The top plate of a mobile robot carries modules of up to 200 kg (1,962 N); 300 a year, indoors. From its middle, x sideways, y aft: frame walls at x ±168 have tabs 28 x 6 mm at y 0 and ±380, and cross plates have tabs 20 x 6 mm at (±191, ±343); all rise 4.8 mm. Rails beside the walls have M6 threads at x ±178, y ±280, ±300 and ±320, and M8 threads for the module at x ±180, y ±97 and ±240. Brackets underneath take M4 screws from below at (±161, -433.5). Plugs reach a socket tub, 329 x 103 mm, centred at (0, -351.5). Scanner heads of 44 mm radius, 6 mm below the plate at (232, -427) and (-232, 427), must stay uncovered. The top must be flat for modules.

The module's screws pass through 9 mm holes straight into the rails. The plate is clamped there and needs no thread for the payload, so 5 mm of S235 is enough. At 488 x 938 mm it weighs about 16 kg.

It is laser cut in one flat piece, then drilled, countersunk, tapped and powder coated. Square edges would be sharp where hands reach through the opening to the plugs. Before coating, the outline and the opening are therefore chamfered 0.3 mm on both faces, and the slots and module holes 0.3 mm on top. Ten slots take the frame's tabs with 0.6 mm of play all round; the tabs end 0.2 mm below the top. Twelve M6 countersunk screws leave the face flat.

The opening over the socket tub is 276 x 90 mm. It is shorter than the tub, so the plate behind the opening shelters the sockets. Each corner is cut back by a 60 mm radius, which clears the scanner heads by about 10 mm at the nearest point. All four corners are cut alike. Further M4 and M5 threads lie near the edges.

The part in build123d (millimetres):

```python
"""Deck."""

from build123d import *

WAIST_Y = 420
SKIN = 1.5
WAIST_SCREW_X = 161
BRACKET_SCREW_Z = 260
DECK_X, DECK_Y, DECK_Z, DECK_T = 244, 469, 275, 5
DECK_CUT, DECK_CUT_R = (238, 429), 60
DECK_BREAK = 0.3  # chamfer on both edges of its outline and opening, and on top of its slots and module holes
OPENING_X, OPENING_Y = 138, (-402, -312)
DECK_SCREW_X, DECK_SCREW_Y = 178, (-320, -300, -280, 280, 300, 320)
MODULE_X, MODULE_Y = 180, (-240, -97, 97, 240)  # clearance holes over the M8 threads in the rails
DECK_M5 = [(221, -329), (221, 0), (221, 329), (180, -354), (180, 354)]
DECK_M4 = [(212, -222), (212, -90), (212, 90), (212, 222)]
DECK_TAB_Y, DECK_TAB_L, GUSSET_TAB_X, DECK_PLAY = (-380, 0, 380), 28, (181, 201), 0.6
PLATE_T = 6
WALL_X = 168
GUSSET_Y = 343
SIDES = (1, -1)
CORNERS = [(1, -1), (-1, -1), (-1, 1), (1, 1)]
CUT = Mode.SUBTRACT
CLEAR = {3: 3.4, 4: 4.5, 5: 5.5, 6: 6.6, 8: 9}  # clearance holes, ISO 273 medium


def span(u0, u1, v0, v1, r=0, mode=Mode.ADD):
    """A rectangle of the open sketch, given by its limits."""
    with Locations(((u0 + u1) / 2, (v0 + v1) / 2)):
        if r:
            RectangleRounded(abs(u1 - u0), abs(v1 - v0), r, mode=mode)
        else:
            Rectangle(abs(u1 - u0), abs(v1 - v0), mode=mode)


def holes(d, points):
    """Round holes in the open sketch."""
    with Locations(*points):
        Circle(d / 2, mode=CUT)


def both(points):
    """The points and their mirror images across the middle."""
    return [(s * u, v) for s in SIDES for u, v in points]


def grid(du, dv, u=0, v=0):
    return [(u + a * du / 2, v + b * dv / 2) for a, b in CORNERS]


BRACKET_DECK_Y = -WAIST_Y + SKIN - (DECK_Z - BRACKET_SCREW_Z)

with BuildPart() as deck:
    with BuildSketch() as flat:
        Rectangle(2 * DECK_X, 2 * DECK_Y)
        holes(2 * DECK_CUT_R, grid(2 * DECK_CUT[0], 2 * DECK_CUT[1]))
        fillet(flat.vertices(), 1.5)
        span(-OPENING_X, OPENING_X, *OPENING_Y, 2, CUT)
        with Locations(*both([(WALL_X, y) for y in DECK_TAB_Y])):
            Rectangle(PLATE_T + 2 * DECK_PLAY, DECK_TAB_L + 2 * DECK_PLAY, mode=CUT)
        with Locations(*grid(sum(GUSSET_TAB_X), 2 * GUSSET_Y)):
            Rectangle(GUSSET_TAB_X[1] - GUSSET_TAB_X[0] + 2 * DECK_PLAY, PLATE_T + 2 * DECK_PLAY, mode=CUT)
        holes(CLEAR[8], both([(MODULE_X, y) for y in MODULE_Y]))
        holes(5, both(DECK_M5))
        holes(4, both(DECK_M4 + [(WAIST_SCREW_X, BRACKET_DECK_Y)]))
    extrude(amount=DECK_T)
    under, top = deck.faces().filter_by(Axis.Z).sort_by(Axis.Z)
    # only the outline and the opening are over 100 long; only the threads are under 20
    rims = [w for w in under.wires() if w.length > 100] + [w for w in top.wires() if w.length > 20]
    chamfer([e for w in rims for e in w.edges()], DECK_BREAK)
    with Locations(*[(x, y, DECK_T) for x, y in both([(DECK_SCREW_X, y) for y in DECK_SCREW_Y])]):
        CounterSinkHole(CLEAR[6] / 2, 6.72, counter_sink_angle=90)  # for ISO 10642 M6

result = deck.part
```
